Between a robot's breakaway mount and the arm that holds its welding torch sits an adapter. Positions are in mm from the common axis; y points up.

- Mount, behind: 74 mm face with a 40 mm spigot standing 2 mm proud. Four M5 threads on a 56 mm circle at 45°, and a reamed 4 mm pin hole at x 28.
- Torch arm, in front: its foot is 20 mm wide and runs from y −24 to 30. Two M6 threads lie at y −4 and 12, and reamed 4 mm pin holes at y −14 and 22.
- The torch arm is attached first. The mount's screws must then be reachable from the front.
- Load: 100 N in any direction at the wire tip, 344 mm ahead.
- At most 20 mm thick, to keep the torch close.
- 400 a year.

The two screw patterns face opposite ways, so a plain disc takes both. It is turned from 6061-T6, 80 mm in diameter and 18 mm thick.

The M6 screws for the torch arm enter from behind, through a 40 mm recess that also fits over the mount's spigot. Their heads sink 7 mm below its floor and clear the spigot, with 8 mm of metal left beneath them. The recess is 3 mm deep, so the spigot never bottoms and the flat faces meet.

The four M5 screws come from the front. Their counterbores lie beside the 20 mm foot of the torch arm, where a key reaches them, and are 6 mm deep to hide the heads.

Pins of 4 mm, pressed into reamed holes in the disc, fix the angle at each face, so the torch returns to its place after a change. The pin at y −14 is round and places the torch arm. Those at y 22 and x 28 are diamond pins, which set only the angle and so don't fight the round pin or the spigot.

CAD program (CadQuery, mm):

```python
"""Holder hub. Z points forward along the common axis, with the rear face at z = 265; X points left, seen from behind."""

from math import radians, tan
import cadquery as cq

LEAD_IN = 0.5
DRILL_POINT = 140  # carbide drills
CLEAR = {5: 5.5, 6: 6.6}
HEAD = {5: 8.5, 6: 10}
MOUNT_END = 265
HOLDER_END = 283
TORCH_DOWEL = (4, 12)

HOLDER_ROOT_XY = [(0, -4), (0, 12)]
HUB_DOWEL_XY = [(28, 0)]
ROOT_DOWEL_XY = [(0, -14), (0, 22)]


def point_length(d):
    return d / 2 / tan(radians(DRILL_POINT / 2))


def reamed(d, depth):
    """A cutter for a reamed blind hole, down from the origin."""
    drill = d - 0.15
    return (
        cq.Workplane("XZ")
        .polyline([
            (0, 0),
            (d / 2, 0),
            (d / 2, -depth - 0.5),
            (drill / 2, -depth - 0.5),
            (drill / 2, -depth - 0.6),
            (0, -depth - 0.6 - point_length(drill)),
        ])
        .close()
        .revolve(360, (0, 0, 0), (0, 1, 0))
    )


# Turned body with a recess in the rear face
hub = (
    cq.Workplane("XY", origin=(0, 0, MOUNT_END))
    .circle(80 / 2)
    .extrude(HOLDER_END - MOUNT_END)
    .faces("<Z")
    .workplane()
    .hole(40, 3)
    .faces("<Z or >Z")
    .edges()
    .chamfer(LEAD_IN)
)

# Hub screws, sunk from the front
hub = (
    hub.copyWorkplane(cq.Workplane("XY", origin=(0, 0, HOLDER_END)))
    .polarArray(28, 45, 360, 4)
    .cboreHole(CLEAR[5], HEAD[5] + 1, 6)
)

# Root screws, sunk from the recess
recess = cq.Workplane("XY", origin=(0, 0, MOUNT_END + 3))
hub = (
    hub.copyWorkplane(recess)
    .pushPoints(HOLDER_ROOT_XY)
    .circle((HEAD[6] + 1) / 2)
    .cutBlind(7)
    .copyWorkplane(recess)
    .pushPoints(HOLDER_ROOT_XY)
    .circle(CLEAR[6] / 2)
    .cutThruAll()
)

# Dowel holes, in the rear face and in the front face
dowel_hole = reamed(TORCH_DOWEL[0], TORCH_DOWEL[1] / 2)
for x, y in HUB_DOWEL_XY:
    hub = hub.cut(dowel_hole.rotate((0, 0, 0), (1, 0, 0), 180).translate((x, y, MOUNT_END)))
for x, y in ROOT_DOWEL_XY:
    hub = hub.cut(dowel_hole.translate((x, y, HOLDER_END)))

result = hub
```
